A balance beam must come to rest within 15 s, without anything touching it. Its tail carries a skirted disc, 42 mm across and 22 mm tall, open below. This part surrounds the disc so that trapped air does the braking.

Heights are from the knife's level, in the rest position. The disc reaches from +11 to −11 mm, with its axis 162 mm from the knife. The tail rises by up to 1.43° and sinks by up to 0.99°. The arm that holds the disc crosses overhead with its underside at +11 mm. The beam itself ends 24 mm short of the disc's axis.

Below is a fixed pedestal, its top at −18 mm, with a tapped M4 hole in the middle. The adjuster centres the disc in the part by eye, from above: the arm's holes are 3.8 mm wide for M3 screws, both at the beam and at the disc. Quantity: 2,000 a year.

The air gap does the work. A bore of 43.2 mm leaves 0.6 mm round the disc, which I estimate gives 0.4 of critical damping; that is to be tested. As the beam tilts 1.43°, the skirt's lower edge moves sideways by 11 × sin 1.43° = 0.27 mm, so about half the gap remains.

The cup is 25 mm tall with a 2 mm floor. Its rim then stands at +7 mm, and the arm still clears it by about 1.5 mm when the tail is lowest. The skirt stays nearly 2 mm above the floor. The outside is 46 mm, which leaves 1 mm to the end of the beam.

It is turned from 6061 aluminium bar, bored and parted off, because the bore must be round. The 4.5 mm hole in the floor is plain clearance for the M4 screw, 0.25 mm each way. It can't serve for centring, because the disc covers the screw once it hangs in the cup. So the cup is screwed down first, and the disc is then centred in it at the arm, whose holes give their M3 screws 0.4 mm each way.

The model, in CadQuery:

```python
"""Damper cup, open end up. z = 0 is its underside, 18 mm below the knife's level."""

import cadquery as cq

PISTON_D = 42
PISTON_GAP = 0.6
CUP_D = 46
CUP_H = 25
CUP_FLOOR = 2
CUP_HOLE = 4.5
CUP_BORE = PISTON_D + 2 * PISTON_GAP

result = (
    cq.Workplane("XY")
    .circle(CUP_D / 2)
    .extrude(CUP_H)
    .faces(">Z")
    .workplane()
    .cboreHole(CUP_HOLE, CUP_BORE, CUP_H - CUP_FLOOR)
)
```
